Base of a 350 g indoor toy robot that children drop; 100,000 a year. Datum: x from rear axle, y from centre, z from floor (mm).
- Axle: 2.5 across, z 30.5. Wheels 61 across, hubs from y ±31.3, tops guarded.
- Shell: seam z 43.3, falling to 32 at the nose. It is cut away to a radius of 37.1 round the axle for the arches, and notched at the tail to z 47.8, y ±12.9, for the bumper. Its 4.6 bosses (2.2 screws) end at (-28, ±21.5, 49.2) and (103.5, ±19, 33.2).
- Drive unit: underside z 29.2, screws at x 58.5 and 94, y ±19.9. A 44 cup passes down at x 79.
- Three AA cells along x, with contacts from -4 to 52: z 19.9, pitch 14.7. Contacts hook over the roof by 3 wide tags.
- Door: outside z 10.4, three tabs left, captive M2.5 screw at (24, -26.2). The screw has a 6 long waist under its head and a 5 washer behind the door's lug, whose top is at z 13.4.
- Pods: y ±29, screws at x 62 and 87, z 26.
- Lamp boards 24 x 13: z 43, y ±30.5.
- Speaker 28: x -21. Switch 12.7 x 6.9: (-12, -22).
- Nose lens 29 x 6.4: x 110, z 25.8. Nose board 23 x 14.4 behind it: x 105, z 25.8.

So many parts locate on this base that I make it one moulding, which keeps axle, drive and cells true to each other. ABS takes the drops and moulds well at 1.6 wall with about 1° of draft. Side bores and seats need slides.

The floor lies at z 17 and the cell bay hangs through it to z 10.4. The bay's roof is at 28.9, just 0.3 under the drive unit, so the cells sit as high as they can. Two cradles, 38 apart, hold the cells. Ribs beside each contact keep a reversed cell's flat end off.

The axle runs in 2.7 bores about 6 long, in ribs tied to the bay, so a knock on a wheel goes into the stiffest box. Arches guard the wheels with 1.7 of gap at the lip.

Each shell boss enters a socket 0.8 deep, which takes side loads off the screw. The door's screw gets a pocket for a 4 long brass insert, since ABS threads would wear out.

The part in CadQuery (millimetres):

```python
"""Chassis."""

import math
import cadquery as cq

SIDES = (1, -1)
WALL = 1.6
DRAFT, LEAST_DRAFT = 1, 0.6
FAR = 200  # reach of a cutting sketch
PILOT_D = 1.7
CLEAR_D = 2.4
HEAD_ROOM_D = 4.8
BOSS_D, CUP_D, SEAT, SPIGOT = 4.6, 7.2, 1.4, 0.8  # SEAT: plastic under a head; SPIGOT: how far a boss enters its socket
AXLE_Z = 30.5
REAR_AXLE_D = 2.5
RIM_Z, NOSE_Z, RIM_RAMP = 43.3, 32, (50, 108)  # seam between shell and chassis
ARCH_R = 37
NOTCH_Y, NOTCH_Z = 12.9, 47.8
BODY_SCREWS = [(x, s * y, z) for x, y, z in [(103.5, 19, 34), (-28, 21.5, 50)] for s in SIDES]
POD_Y = 29
POD_SCREWS = [(62, 26), (87, 26)]
FLOOR_Z, TUB_X, TUB_Y, WAIST_X, NOSE_Y = 17, (-38.3, 111.5), 31, (35.5, 41.5), 24.9
FENDER_Y, FENDER_Z, FENDER_LIP_R = 48, 24.5, 32.2
FENDER_END = [(FENDER_Y - 4, FENDER_Z), (FENDER_Y - 1, FENDER_Z + 1.5), (FENDER_Y + 0.4, FENDER_Z + 5)]
BUMPER_RIBS, BUMPER_PITCH = 5, 4.5
WING = [(-39.3, 40, FENDER_Z), (-39.9, 39.5, RIM_Z)]  # bumper wing: rear x, outer y, z
WING_PAD = [(18, 41.5), (37, 41.5), (37, 29.5), (21, 26.5), (18, 29.5)]  # its raised pad, y and z
WING_RIBS = (23, 27, 31)  # under the pad
LENS_Z, LENS_X, LENSLET_PITCH = 25.8, 110.2, 8.5
LENS_PEG_Y = 12.4
CELL_D = 14.3
CELL_PITCH = 14.7
CELL_Z = 19.9
BAY_X, BAY_Y, BAY_Z, BAY_ROOF = (-4, 52), 22.1, (10.4, 27.4), 28.9
BAY_MID = sum(BAY_X) / 2
CRADLES = BAY_MID - 19, BAY_MID + 19
DOOR_T, DOOR_SCREW, DOOR_TABS, DOOR_TAB_W = 2, (BAY_MID, -26.2), (BAY_MID - 14, BAY_MID, BAY_MID + 14), 7
LUG_W, LUG_TOP = 12, BAY_Z[0] + 3  # the door's screw lug
WAIST_L = 6
WASHER_D = 5
INSERT_D = 3.5
INSERT_L = 4
INSERT_Z = BAY_Z[0] + WAIST_L
STRIP_T = 0.3
CONTACT_Y = (-5.5, 6.5)
DIMPLE_H = 0.8
LEG_Y = -3
GUARD_GAP = 6
GUARD_W = 1.2
GUARD_H = STRIP_T + DIMPLE_H + 0.5
TAG_W = 3
FOLD_Y, FOLD_R = 7.8, 0.15  # where the tags are folded over the bay's wall
SPEAKER_AT, SWITCH_AT = (-20.9, 0, 21.5), (-12.2, -22, BAY_Z[0] + WALL + 8)  # the switch stands in a sump that is flush with the door
SWIVEL_X = 79
SWIVEL_CUP_R = 22
CASE_Z = (29.2, 42, 51.1)
MOUNT_SCREWS = [(x, s * y) for x, y in [(94, 19.9), (58.5, 19.9)] for s in SIDES]
LAMP_BOARD, LAMP_Y, LAMP_Z, LAMP_X = (24, 13), 30.5, 43, 7.5
NOSE_BOARD_X = 105


def tan(degrees):
    return math.tan(math.radians(degrees))


def at(tool, points, frame=cq.Location()):
    """Copies of a tool at the points (x, y) of a frame."""
    places = [frame * cq.Location(cq.Vector(*point)) for point in points]
    return tool.newObject([solid.moved(place) for place in places for solid in tool.solids().vals()])


def row(pitch, count):
    """Evenly spaced positions about 0."""
    return [(i - (count - 1) / 2) * pitch for i in range(count)]


def post(d, root, tip, draft=DRAFT):
    """A round post or hole along Z, d across at its tip and wider at its root."""
    radii = d / 2 + abs(tip - root) * tan(draft), d / 2
    base = cq.Vector(0, 0, min(root, tip))
    if draft:
        solid = cq.Solid.makeCone(*radii[:: 1 if tip > root else -1], abs(tip - root), base)
    else:
        solid = cq.Solid.makeCylinder(d / 2, abs(tip - root), base)
    return cq.Workplane(obj=solid)


def hole(d, mouth, end, lead=0.3):
    """A straight cored hole along Z, with a lead-in at its mouth."""
    bore = post(d, mouth, end, 0)
    if lead:
        bore = bore.union(post(d, mouth, mouth + math.copysign(lead, end - mouth), 40))
    return bore


def cored(d, mouth, end, lead=0.3):
    """A deep hole with draft along Z; it is d across 2 mm inside its mouth."""
    bore = post(d - 2 * (abs(end - mouth) - 2) * tan(LEAST_DRAFT), mouth, end, LEAST_DRAFT)
    if lead:
        bore = bore.union(post(d, mouth, mouth + math.copysign(lead, end - mouth), 40))
    return bore


def flat(z, x, y, grow=0.0, r=0.0):
    """A rectangle at height z between the bounds x and y."""
    size = abs(x[1] - x[0]) + 2 * grow, abs(y[1] - y[0]) + 2 * grow
    outline = cq.Workplane("XY", origin=(sum(x) / 2, sum(y) / 2, z)).rect(*size).val()
    return outline.fillet2D(r + grow, outline.Vertices()) if r else outline


def joined(*wires):
    """The solid ruled from wire to wire."""
    return cq.Workplane(obj=cq.Solid.makeLoft(list(wires), True))


def block(x, y, root, tip, draft=DRAFT, r=0.0):
    """A block or pocket with the bounds x and y at its tip, wider at its root."""
    if not draft:
        face = cq.Face.makeFromWires(flat(root, x, y, r=r))
        return cq.Workplane(obj=cq.Solid.extrudeLinear(face, cq.Vector(0, 0, tip - root)))
    return joined(flat(root, x, y, abs(tip - root) * tan(draft), r), flat(tip, x, y, r=r))


def both(half):
    return -half, half


def across(points, y0=-FAR, y1=FAR):
    """A side outline (x, z) drawn out from y0 to y1."""
    return cq.Workplane("XZ", origin=(0, y0, 0)).polyline(points).close().extrude(y0 - y1)


def along(points):
    """An end outline (y, z) drawn out along x."""
    return cq.Workplane("YZ", origin=(-FAR, 0, 0)).polyline(points).close().extrude(2 * FAR)


def outward(side):
    """A frame on the centre plane whose Z points out to the left (1) or right (-1), and whose Y is up."""
    return cq.Location(cq.Plane((0, 0, 0), (-side, 0, 0), (0, side, 0)))


def forward(x):
    """A frame whose Z points forward and whose Y is up."""
    return cq.Location(cq.Plane((x, 0, 0), (0, 1, 0), (1, 0, 0)))


def below_seam(arch):
    """All that lies under the seam between shell and chassis."""
    room = across([(-FAR, RIM_Z), (RIM_RAMP[0], RIM_Z), (RIM_RAMP[1], NOSE_Z), (FAR, NOSE_Z), (FAR, -FAR), (-FAR, -FAR)])
    return room.union(at(post(2 * arch, -FAR, FAR, 0), [(0, AXLE_Z)], outward(1)))


def tub_plan(z, inset):
    """The chassis wall's outline at a height; it has its full size at the seam."""
    inset += (RIM_Z - z) * tan(DRAFT)
    half = [(TUB_X[1] - 2.3 - inset, NOSE_Y - inset), (WAIST_X[1] - 0.4 * inset, NOSE_Y - inset), (WAIST_X[0] - 0.4 * inset, TUB_Y - inset), (TUB_X[0] + inset, TUB_Y - inset)]
    points = [cq.Vector(x, y, 0) for x, y in half + [(x, -y) for x, y in half[::-1]]]
    nose = cq.Edge.makeThreePointArc(points[-1], cq.Vector(TUB_X[1] - inset, 0, 0), points[0])
    plan = cq.Wire.assembleEdges([*cq.Wire.makePolygon(points).Edges(), nose])
    corners = [v for v in plan.Vertices() if v.X > 100]
    return plan.fillet2D(4.5 - inset, corners).moved(cq.Location(cq.Vector(0, 0, z)))


def tub(inset):
    form = joined(tub_plan(FLOOR_Z + inset, inset), tub_plan(75, inset))
    return form.cut(across([(-45, FLOOR_Z + 12 + 1.4 * inset), (-28, FLOOR_Z - 5 + 1.4 * inset), (-45, 0)]))


def fender(outline):
    """The left fender's arch and its two legs, from a section (radius, y)."""
    section = outline.moved(cq.Location(cq.Vector(0, 0, AXLE_Z)))
    arch = cq.Solid.revolve(section, 180, cq.Vector(0, 0, AXLE_Z), cq.Vector(0, -1, AXLE_Z))
    leg = cq.Solid.extrudeLinear(section, cq.Vector((AXLE_Z - FENDER_Z) * tan(2), 0, FENDER_Z - AXLE_Z))
    return cq.Workplane(obj=arch).union(leg).union(leg.mirror("YZ"))


def fender_section():
    wall = [(ARCH_R - WALL, 42.5), (ARCH_R - WALL, TUB_Y - 1), (ARCH_R, TUB_Y - 1), (ARCH_R, 43)]
    lip = [(34, FENDER_Y + 0.6), (FENDER_LIP_R, FENDER_Y + 0.6), (FENDER_LIP_R, FENDER_Y - 1)]
    wall, lip = ([cq.Vector(x, y, 0) for x, y in points] for points in (wall, lip))
    up = cq.Vector(0, 1, 0)
    section = cq.Wire.assembleEdges(
        [
            *cq.Wire.makePolygon(wall).Edges(),
            cq.Edge.makeTangentArc(wall[-1], up, lip[0]),
            *cq.Wire.makePolygon(lip).Edges(),
            cq.Edge.makeTangentArc(wall[0], up, lip[-1]),
        ]
    )
    return cq.Face.makeFromWires(section)


def wheel_side():
    """The left fender and the bumper wing behind it."""
    side = fender(fender_section())
    side = side.cut(along([*FENDER_END, (FENDER_Y - 0.3, 75), (60, 75), (60, FENDER_Z)]))  # rounded ends, and draft on the rim
    plans = [[(x, 13.2, z), (x + 1.6, y, z), (-33, y, z), (-33, TUB_Y - 1, z), (-37.5, TUB_Y - 1, z), (-37.5, 13.2, z)] for x, y, z in WING]
    pad = [[(x + 0.06 * (y - WING_PAD[0][0]) + 0.03 * (WING_PAD[0][1] - z), y, z) for y, z in WING_PAD] for x in (-39, -40.6)]
    wing, raised = [joined(*[cq.Wire.makePolygon([cq.Vector(*p) for p in corners], close=True) for corners in sections]) for sections in (plans, pad)]
    wing = wing.union(raised)
    wing = wing.union(across([(-41.6, RIM_Z), (-41.2, 30), (-38.5, FENDER_Z - 2), (-37.4, FENDER_Z - 2), (-37.4, RIM_Z)], 13.2, 16.4))
    for y in WING_RIBS:
        slant = 0.06 * (y - WING_PAD[0][0])
        wing = wing.union(across([(-38, 30), (-40.1 + slant, 30), (-39.6 + slant, FENDER_Z), (-38, FENDER_Z)], y - 0.8, y + 0.8))
    wing = wing.cut(at(post(2 * ARCH_R - 1, TUB_Y - 2, 50, 0), [(0, AXLE_Z)], outward(1)))
    wing = wing.cut(block(both(ARCH_R - 0.5), (TUB_Y - 2, 50), 0, AXLE_Z, 0))
    return side.union(wing)


def bay_room():
    return block(BAY_X, both(BAY_Y), BAY_Z[0] - 1, BAY_Z[1], LEAST_DRAFT)


def lens_outline(grow):
    return cq.Workplane("XY").polyline([(s * (w + grow), t * (3.2 + grow)) for s, t, w in [(1, -1, 13.2), (1, 1, 14.6), (-1, 1, 14.6), (-1, -1, 13.2)]]).close()


def lens_seat():
    """The rebate, window and two peg holes for the nose lens."""
    seat = (
        lens_outline(0.1)
        .extrude(3)
        .union(block(both(LENSLET_PITCH + 1.8), both(2.2), 1, -2, 0))
        .union(at(post(2, 1, -2.5, 0), [(y, 0) for y in both(LENS_PEG_Y)]))
    )
    return at(seat, [(0, LENS_Z)], forward(LENS_X))


def side_openings(side):
    """The rear axle's bore, and a lamp board's seat with its pilot hole and two windows for the lamps' legs; the plug passes through one."""
    openings = (
        at(post(REAR_AXLE_D + 0.15, 33, 24.3, LEAST_DRAFT), [(0, AXLE_Z)])
        .union(at(block(*(both(v / 2 + 0.15) for v in LAMP_BOARD), 33, LAMP_Y), [(0, LAMP_Z)]))
        .union(at(post(PILOT_D - 0.06, LAMP_Y + 1, 24.3, LEAST_DRAFT), [(0, LAMP_Z)]))
        .union(at(block(both(2.8), (-4.8, 3.8), LAMP_Y + 1, 28), [(x, LAMP_Z) for x in both(LAMP_X)]))
    )
    return at(openings, [(0, 0)], outward(side))


def tab_windows(reach):
    """Windows in the bay's left wall for the door's tabs."""
    top, half = BAY_Z[0] + DOOR_T, DOOR_TAB_W / 2 + 0.3
    return at(block(both(half), (BAY_Y - 1, reach), top - 0.1, top + 2.7, 0), [(x, 0) for x in DOOR_TABS])


def switch_pocket():
    """The switch's pocket."""
    x, y, z = SWITCH_AT
    return at(block(both(SWITCH_L / 2 + 0.05), both(SWITCH_W / 2 + 0.05), z + 1, z - SWITCH_H, LEAST_DRAFT), [(x, y)])


SPEAKER_D = 28
SWITCH_L = 12.7
SWITCH_W = 6.9
SWITCH_H = 8

floor, bay_wall = FLOOR_Z + WALL, ((BAY_X[0] - 1.6, BAY_X[1] + 1.6), both(BAY_Y + 1.7))
left = wheel_side()
cell_rows = row(CELL_PITCH, 3)
cradle = block(both(0.5), both(BAY_Y + 0.5), BAY_Z[1] + 0.5, CELL_Z + 3)  # for the cells
cradle = cradle.cut(at(post(CELL_D + 0.3, *both(5), 0), [(y, CELL_Z) for y in cell_rows], forward(0)))

chassis = tub(0).intersect(below_seam(ARCH_R - 0.4))
chassis = chassis.union(across([(-39.3, FENDER_Z), (-39.3, NOTCH_Z - 0.2), (-37.3, NOTCH_Z - 0.2), (-37.1, RIM_Z - 1), (-37.1, FENDER_Z)], *both(NOTCH_Y - 0.3)))
chassis = chassis.union(left).union(left.mirror("XZ"))
chassis = chassis.cut(tub(WALL))
bumper_rib = across([(-39, NOTCH_Z - 0.5), (-41.2, NOTCH_Z - 0.8), (-41, 30), (-39, FENDER_Z + 0.3)], -0.7, 0.7)
chassis = chassis.union(at(bumper_rib, [(0, y) for y in row(BUMPER_PITCH, BUMPER_RIBS)]))
chassis = chassis.union(at(block(both(0.9), both(2.8), 0, 2.8, 12, 0.8), [(y, LENS_Z) for y in row(41, 2)], forward(108)))  # two nubs on the nose

# inside and underside
chassis = chassis.union(block(*bay_wall, floor - 0.5, BAY_ROOF))
chassis = chassis.union(block(*bay_wall, FLOOR_Z + 0.5, BAY_Z[0]))
for x, y, z in BODY_SCREWS:
    chassis = chassis.union(at(post(CUP_D + 0.4, floor - 0.5, z), [(x, y)]))
for x, y, _ in BODY_SCREWS:
    if x > 0:
        corner = block((x - 2.5, FAR), (y - math.copysign(2.5, y), math.copysign(FAR, y)), floor - 0.5, NOSE_Z - 1)
        chassis = chassis.union(corner.intersect(tub(WALL / 2)))
chassis = chassis.union(at(post(BOSS_D, floor - 0.5, CASE_Z[0]), MOUNT_SCREWS))
for x, y in MOUNT_SCREWS:
    chassis = chassis.union(block((x - 1, x + 1), (y, math.copysign(NOSE_Y - 1, y)), floor - 0.5, CASE_Z[0] - 1))
for s in SIDES:  # axle bearings, tied to the bay
    chassis = chassis.union(block(both(2.1), (s * 24.8, s * (TUB_Y - 1.2)), floor - 0.5, LAMP_Z + 2.5, LEAST_DRAFT))
    chassis = chassis.union(block(both(2), (s * (BAY_Y + 1), s * 26), floor - 0.5, BAY_ROOF - 0.3, LEAST_DRAFT))
chassis = chassis.union(at(post(WASHER_D + 3, FLOOR_Z + 0.5, LUG_TOP), [DOOR_SCREW]))
chassis = chassis.union(at(post(2 * INSERT_D, floor - 0.5, INSERT_Z + INSERT_L + 2.6), [DOOR_SCREW]))

chassis = chassis.union(at(post(SPEAKER_D + 2.6, floor - 0.5, SPEAKER_AT[2] + 2), [SPEAKER_AT[:2]]))
chassis = chassis.cut(at(post(SPEAKER_D + 0.2, SPEAKER_AT[2] + 2, SPEAKER_AT[2], 3), [SPEAKER_AT[:2]]))
chassis = chassis.cut(at(post(SPEAKER_D - 3, SPEAKER_AT[2], floor, 3), [SPEAKER_AT[:2]]))
for radius, count in [(0, 1), (4.2, 6), (8.8, 12)]:
    angles = [2 * math.pi * i / count for i in range(count)]
    chassis = chassis.cut(at(hole(2.9, FLOOR_Z, floor, 0), [(SPEAKER_AT[0] + 1 + radius * math.cos(a), radius * math.sin(a)) for a in angles]))

chassis = chassis.union(at(block(both(SWITCH_L / 2 + WALL), both(SWITCH_W / 2 + WALL), FLOOR_Z + 0.5, BAY_Z[0]), [SWITCH_AT[:2]]))
chassis = chassis.cut(at(block(both(4.5), both(2), BAY_Z[0], BAY_Z[0] + WALL), [SWITCH_AT[:2]]))
chassis = chassis.cut(switch_pocket())
chassis = chassis.union(block((NOSE_BOARD_X - 1.4, NOSE_BOARD_X - 0.07), both(8), floor - 0.5, floor + 6, LEAST_DRAFT))  # backs the nose board

for s in SIDES:
    pods = [(-s * x, z) for x, z in POD_SCREWS]
    chassis = chassis.union(at(post(6, NOSE_Y - 1, POD_Y + SPIGOT), pods, outward(s)))
    chassis = chassis.union(at(block(both(0.6), both(6), NOSE_Y - 1, POD_Y - 0.05), pods, outward(s)))
    chassis = chassis.cut(at(cored(PILOT_D, POD_Y + SPIGOT, NOSE_Y - 1.4), pods, outward(s)))
    chassis = chassis.cut(side_openings(s))
chassis = chassis.cut(at(post(2 * SWIVEL_CUP_R + 0.4, floor, FLOOR_Z, 0), [(SWIVEL_X, 0)]))

chassis = chassis.cut(bay_room())
chassis = chassis.union(at(cradle, [(x, 0) for x in CRADLES]))
for x, way in zip(BAY_X, SIDES):  # door rests
    chassis = chassis.union(block((x, x + 1.4 * way), (BAY_Y - 1.3, BAY_Y + 0.5), BAY_Z[1] + 0.5, BAY_Z[0] + DOOR_T + 0.05, LEAST_DRAFT))
chassis = chassis.cut(tab_windows(BAY_Y + 3))
chassis = chassis.cut(block((BAY_MID - LUG_W / 2 - 0.3, BAY_MID + LUG_W / 2 + 0.3), (-BAY_Y - 3, 1 - BAY_Y), BAY_Z[0] - 1, LUG_TOP))
cells = [(0, y) for y in cell_rows]
for x, way in zip(BAY_X, SIDES):  # a ledge over the contacts, with their guards, and a slot and a rebate for each tag
    chassis = chassis.union(block((x - way * 0.5, x + way * 1.3), both(BAY_Y + 0.5), BAY_Z[1] + 0.5, CELL_Z + CONTACT_Y[1]))
    for s in SIDES:
        guard = block((x - way * 0.5, x + way * (GUARD_H - 0.03)), (s * (GUARD_GAP / 2 + 0.03), s * (GUARD_GAP / 2 + GUARD_W)), BAY_Z[1] + 0.5, CELL_Z + LEG_Y + 0.3, LEAST_DRAFT)
        chassis = chassis.union(at(guard, cells))
    chassis = chassis.cut(at(block((x, x + way * (STRIP_T + 0.1)), both(TAG_W / 2 + 0.1), CELL_Z, BAY_ROOF, 0), cells))
    chassis = chassis.cut(at(block((x - way * 2.5, x + way * 0.6), both(TAG_W / 2 + 1), BAY_ROOF + 1, CELL_Z + FOLD_Y + FOLD_R - 0.05), cells))

chassis = chassis.cut(at(post(WASHER_D + 0.3, LUG_TOP, INSERT_Z), [DOOR_SCREW]))
chassis = chassis.cut(at(hole(INSERT_D, INSERT_Z, INSERT_Z + INSERT_L + 1, 0.2), [DOOR_SCREW]))
chassis = chassis.cut(at(cored(PILOT_D, CASE_Z[0], floor), MOUNT_SCREWS))
for x, y, z in BODY_SCREWS:
    chassis = chassis.cut(at(post(HEAD_ROOM_D, FLOOR_Z, z - SPIGOT - SEAT), [(x, y)]))
    chassis = chassis.cut(at(hole(BOSS_D + 0.2, z, z - SPIGOT), [(x, y)]))
    chassis = chassis.cut(at(hole(CLEAR_D, z - SPIGOT - SEAT, z, 0), [(x, y)]))
chassis = chassis.cut(lens_seat())

result = chassis
```
